Six upright posts carry the welded frame of a 370 kg inspection station; 240 are needed a year. Each stands on a welded foot plate and ends 525 mm higher under a 60 mm wide top rail, and sills 40 mm high are welded to its sides with their lower edges 0 or 40 mm above the post's foot. On an uneven floor one post may take half the weight, 1,800 N, through a levelling stud up to 44 mm off its axis. Four of the foot plates, among them those of all posts with a sill at 40 mm, have a threaded hole that opens into the post and two close it completely, and the frame is powder coated and baked after welding.

The post has to be straight, square-ended and easy to weld on all sides, so I saw it from 60 x 60 x 3 square tube in S235. Sixty matches the top rail, and the flat sides take the sills without notching.

Strength is no issue. The section is about 660 mm², so 1,800 N gives 2.7 MPa, and the 44 mm offset adds 1,800 x 44 / 11,700 = 6.8 MPa. The 3 mm wall is there for welding and stiffness.

Tube welded shut at both ends would trap air that swells in the oven, so a 4 mm hole goes through one side, 48 mm up. That clears a low sill by 6 mm. A high sill can cover it, but only on posts whose foot plate has its own hole into the tube. One part therefore serves all six places.

CAD program (OpenSCAD, mm):

```openscad
// Frame post.

$fn = 96;

VENT_D = 4;
VENT_AT = 16;
SILL_Z = [75, 115];
TOP_Z = [600, 640];
POST = 60;

wall = 3;
corner = 2 * wall;
length = TOP_Z[0] - SILL_Z[1 - 1];
eps = 0.01;

// A rectangle with round corners.
module section(size, radius) {
    offset(r = radius)
        square(size - 2 * radius, center = true);
}

difference() {
    linear_extrude(length)
        difference() {
            section(POST, corner);
            section(POST - 2 * wall, corner - wall);
        }

    // vented: welded shut at both ends
    translate([0, -POST / 2 - eps, 3 * VENT_AT])
        rotate([-90, 0, 0])
            cylinder(d = VENT_D, h = wall + 2 * eps);
}
```
